Every guided air cylinder needs a rating label that a fitter can read from above once the unit is bolted into a station.
- It sits on the flat top face of an anodised aluminium block.
- Free area, from the block's centre line and front face: x 20 to 55, y 27 to 63. Screw heads and air fittings lie around it.
- It must have room for the type, bore, stroke and pressure in print.
- It meets grease, wiping and -10 to 60 °C, and must not lift at the corners.
- 10,000 a year.

Polyester film stands grease and wiping where paper would not, and 60 °C is easy for it. A self-adhesive film 0.1 mm thick needs no pocket or rivets in the block.

The size is 26 x 15 mm. That fits the free area of 35 x 36 mm with room for placing by hand, and leaves space for a few lines of print. The corners are rounded to 1 mm, because a sharp corner is where a label starts to peel.

The outline is cut on a steel-rule die, which is cheap enough for a plain shape in this number.

The model, in build123d:

```python
"""Label, drawn about its own middle with the glued side on z = 0; on the block that middle lies at x 39, y 45."""

from build123d import *

LABEL_W, LABEL_H, LABEL_T, LABEL_R = 26, 15, 0.1, 1

with BuildPart() as label:
    with BuildSketch():
        RectangleRounded(LABEL_W, LABEL_H, LABEL_R)
    extrude(amount=LABEL_T)

result = label.part
```
